The blower of our robot vacuum blows straight at a wall inside the body, and the jet is loud where it strikes. Design something to deaden it.

Take the point where the jet's axis meets the wall as origin. The blower's outlet is 15.5 mm wide and 11.6 mm high, and its face stands 40 mm from the wall. The wall is flat ABS and nearly square to the jet. After striking, the air must turn and leave sideways, so keep at least 30 mm free in front of the outlet.

The air has passed the filter and is only slightly warm. The part bears no load beyond the jet, and nobody reaches it once the robot is closed. Yearly need: 50,000.

A jet is quieter when it sinks into something porous than when it hits a hard face. Open-cell foam does that, and a plain block of it can be cut from sheet on a steel-rule die with no mould.

The block is 22 mm wide and 24 mm high. That covers the outlet's 15.5 x 11.6 mm with about 3 mm to spare at the sides and 6 mm above and below, since the jet widens on its way.

It is 8 mm thick. From the 40 mm between outlet and wall this leaves 32 mm, so the air still has room to turn. The faces are flat, and the back is glued to the wall, which is enough for a part that carries only the jet.

CAD program (CadQuery, mm):

```python
"""Exhaust foam. Deadens the blower's jet where it strikes the wall; z points from the wall to the blower."""

import cadquery as cq

foam = cq.Workplane("XY").box(22, 24, 8, centered=(True, True, False)).edges("|Z").fillet(1)

result = foam
```
